Servos in a drone's wing and tail are mounted on removable hatches, and something has to hold each hatch in the thin plastic skin round its opening. The hatch is a 1 mm sheet of 62 × 40 mm in a 62.6 × 40.6 mm opening, with four 2.2 mm tapping screws, 6.5 mm long, at 53 × 28 mm. The servo on it, about 41 × 30 mm in plan and 10 mm deep, must pass inward. Skins are 0.65 or 0.8 mm thick and lose their strength in shear where they are cut. The foam behind leaves a bay of 76 × 50 mm, 10.5 mm high. In flight the servo pushes with about 13 N, and at stall with 79 N. We use 160 a year.

The skin is too thin to hold a screw, so a frame bonded to its inside gives the hatch a ledge and the screws some depth. Sintered PA12 forms ledge, ribs and bosses in one piece and takes tapping screws directly.

The ledge is 74 × 48 mm and 2 mm thick. It laps the skin by 5.7 mm at the ends and 3.7 mm along the sides for glue, and leaves 1 mm to the foam all round. Its 46 × 34 mm window passes the servo with about 2 mm to spare.

Two ribs, 3 mm wide and 6.5 mm high, run along the window's long sides and carry the skin's shear past the opening. Four bosses of 6.6 mm, also 6.5 mm high, have 1.75 mm holes. After the 1 mm hatch each screw has 5.5 mm of thread in the nylon, and its point stays inside.

CAD program (build123d, mm):

```python
"""Servo frame."""

from types import SimpleNamespace as Sizes
from build123d import *

SERVO_HATCH = Sizes(size=(62, 40), screws=(53, 28), window=(46, 34), ledge=2, centre=(-17, 7))
FRAME_RIB = 3
FRAME_HEIGHT = 6.5
Z = Vector(0, 0, 1)
CUT = Mode.SUBTRACT
ON_FLOOR = (Align.CENTER, Align.CENTER, Align.MIN)


def boss(at, way, d, length, mode=Mode.ADD):
    with Locations(Plane(at, z_dir=way)):
        Cylinder(d / 2, length, align=ON_FLOOR, mode=mode)


def bore(at, way, d, depth, lead=0):
    """A flat-bottomed hole, with a lead-in chamfer at its mouth."""
    boss(at, way, d, depth, CUT)
    if lead:
        with Locations(Plane(at, z_dir=way)):
            Cone(d / 2 + lead, d / 2 - lead, 2 * lead, align=ON_FLOOR, mode=CUT)


def grid(size, x=0, y=0):
    return [(x + i * size[0] / 2, y + j * size[1] / 2) for i in (1, -1) for j in (-1, 1)]


hatch = SERVO_HATCH

with BuildPart() as frame:
    with BuildSketch():
        RectangleRounded(hatch.size[0] + 12, hatch.size[1] + 8, 5)
        RectangleRounded(*hatch.window, 1, mode=CUT)
    extrude(amount=hatch.ledge)
    with GridLocations(0, hatch.window[1] + FRAME_RIB, 1, 2):  # ribs that carry the skin's shear past the opening
        Box(hatch.size[0], FRAME_RIB, FRAME_HEIGHT, align=ON_FLOOR)
    for x, y in grid(hatch.screws):
        boss((x, y, 0), Z, 6.6, FRAME_HEIGHT)
        bore((x, y, 0), Z, 1.75, FRAME_HEIGHT)

result = frame.part
```
